The robot's face shows two arched eyes and a smile. They should glow evenly, without visible points of light, and the face should keep out splashes.

Distances are forward of the head's centre. A board of LEDs, 120 x 100 mm and centred 6 mm below the head's centre, has its front at 78.6 mm and must not be touched. The blue window in front is part of a ball, 118.5 mm in radius outside and 116.5 mm inside.

The window has three slots, each 9 mm wide with round ends. The eyes' middle lines are 40 mm wide and rise 16 mm; they are centred 35 mm to either side, with their ends 3 mm above the head's centre. The smile's is 32 mm wide and dips 9 mm, with its ends 43 mm below. This part brings the light from board to slots and is held by the window alone. 200 sets a year.

Light has to cross about 25 to 40 mm from a flat board to a curved window, in three arched shapes. Printed in translucent resin, a diffuser and three solid fins come out as one piece, at a volume that wouldn't repay a mould.

The diffuser is 2 mm thick and stands 4 mm off the board, which spreads the single LEDs. At 126 x 106 mm it overlaps the board by 3 mm all round.

Each fin has a shoulder 12 mm wide, shaped to the window's inside with 0.1 mm left for adhesive. It overlaps the slot by 1.5 mm on each side, so the bond seals it against splashes.

The tip beyond is 8.2 mm wide and has 0.4 mm of play on each side. The three tips also locate the part. They stand 0.5 mm proud of the window, with chamfers of 0.4 mm that help them into the slots.

The model, in CadQuery:

```python
"""Light guide."""

import cadquery as cq

GLUE = 0.1
HEAD_R = 118.5
FACE_DROP = 6
WINDOW_WALL = 2
FIN_PLAY, FIN_SHOULDER, FIN_PROUD, FIN_LEAD = 0.4, 1.5, 0.5, 0.4  # each side of a fin in its slot
EYE_X, EYE_Z, EYE_W, EYE_RISE, SMILE_Z, SMILE_W, SMILE_DIP, STROKE = 35, 3, 40, 16, -43, 32, 9, 9
FACE_BOARD = (120, 100)
FACE_SPACER = 45
BOARD_T = 1.6
GUIDE_GAP = 4
GUIDE_T = 2
NECK_Y = -32
WINDOW_SEAT = HEAD_R - WINDOW_WALL - GLUE
STROKES = [*([(x - EYE_W / 2, EYE_Z), (x, EYE_Z + EYE_RISE), (x + EYE_W / 2, EYE_Z)] for x in (-EYE_X, EYE_X)), [(-SMILE_W / 2, SMILE_Z), (0, SMILE_Z - SMILE_DIP), (SMILE_W / 2, SMILE_Z)]]


def strokes(width, back):
    sketch = cq.Workplane("XY", origin=(0, 0, back))
    for start, middle, end in STROKES:
        sketch = sketch.moveTo(*start).threePointArc(middle, end)
    return sketch.offset2D(width / 2)


def domed(outline, radius):
    """An outline carried forward from back to a ball about the head's centre."""
    return outline.extrude(radius).intersect(cq.Workplane("YZ").sphere(radius))


FACE_BOARD_AT = FACE_SPACER - NECK_Y  # the board's back, forward of the head's centre

back = FACE_BOARD_AT + BOARD_T + GUIDE_GAP
fins = domed(strokes(STROKE + 2 * FIN_SHOULDER, back), WINDOW_SEAT)
tips = domed(strokes(STROKE - 2 * FIN_PLAY, back), HEAD_R + FIN_PROUD)

result = (
    cq.Workplane("XY", origin=(0, -FACE_DROP, back))
    .box(FACE_BOARD[0] + 4 * FIN_SHOULDER, FACE_BOARD[1] + 4 * FIN_SHOULDER, GUIDE_T, centered=(True, True, False))
    .edges("|Z")
    .fillet(20 + 2 * FIN_SHOULDER)
    .union(fins)
    .union(tips)
    .edges()
    .filter(lambda edge: edge.positionAt(0.5).Length > HEAD_R)
    .chamfer(FIN_LEAD)
)
```
